- Covers the seam between the two halves of a toy robot's hood, from ear to ear over the crown, as a contrasting stripe.
- Heights are from the ears' centre.
- Hood at the seam: flat sides 42 mm apart, brow radius 5.5, crown radius 45, top at +25.3.
- Pairs of hood tabs come out through each side at +9.5 and −9.5. A pair is 3 mm high and 0.96 thick at its bends. Before folding it stands 3 mm proud.
- Ear caps go on over this part: 14.7 mm round, with lugs 4 mm wide that reach +13 and −13. The tabs are then folded over the lugs.
- It goes on from above, with the tabs still straight.
- No load but handling. Indoors. One colour.
- 50,000 a year.

A strip of DC01, 0.24 mm thick, is blanked, formed to the hood's outline and slotted, then painted black. It has no fastening of its own: the hood's tabs pass through it, and the ear caps clamp it.

The slots are 3.3 × 1.06 mm, which clears a pair of tabs by 0.3 mm in height and 0.1 in thickness. At a width of 5.8 mm, the band keeps 2.4 mm of metal on each side of a slot. Its ends stop at −12.5 mm, half a millimetre short of the lugs' tips, and leave 1.35 mm below the lower slot.

The legs run straight down and do not close in under the hood, so they can be spread the 3 mm that the straight tabs need, and pressed back.

CAD program (OpenSCAD, mm):

```openscad
// Headband. Z is up from the robot's waist; the ears' centre, from which the brief gives heights, is at z = 95.

$fn = 360;
eps = 0.01;

TIN = 0.24;
TAB_W = 3;
SLOT_PLAY = 0.15;
HEAD_W = 42;
CROWN = 120.3;
CROWN_R = 45;
BROW_R = 5.5;
EAR_Z = 95;
EAR_TAB = 9.5;
SEAM_SLOT = [4 * TIN + 0.1, TAB_W + 2 * SLOT_PLAY];
BAND_W = 5.8;
BAND_END = 82.5;

function polar(centre, radius, angle) = centre + radius * [cos(angle), sin(angle)];

// Points along an arc, without its last one.
function arc(centre, radius, from, to) =
    let (steps = ceil(abs(to - from) * $fn / 360))
    [for (i = [0 : steps - 1]) polar(centre, radius, from + (to - from) * i / steps)];

// The hood's outline on the seam, grown outward, down to the height end.
module band_section(grow, end) {
    middle = [0, CROWN - CROWN_R];
    x = HEAD_W / 2 - BROW_R;
    angle = acos(x / (CROWN_R - BROW_R));
    brow = polar(middle, CROWN_R - BROW_R, angle);
    half = concat(
        arc(middle, CROWN_R + grow, 90, angle),
        arc(brow, BROW_R + grow, angle, 0),
        [[HEAD_W / 2 + grow, brow[1]], [HEAD_W / 2 + grow, end], [0, end]]
    );
    polygon(half);
    mirror([1, 0]) polygon(half);
}

module band() {
    difference() {
        rotate([90, 0, 0])
            linear_extrude(BAND_W, center = true)
                difference() {
                    band_section(TIN, BAND_END);
                    band_section(0, BAND_END - eps);
                }
        for (z = [EAR_Z + EAR_TAB, EAR_Z - EAR_TAB])
            translate([0, 0, z])
                cube([2 * HEAD_W, SEAM_SLOT[0], SEAM_SLOT[1]], center = true);
    }
}

band();
```
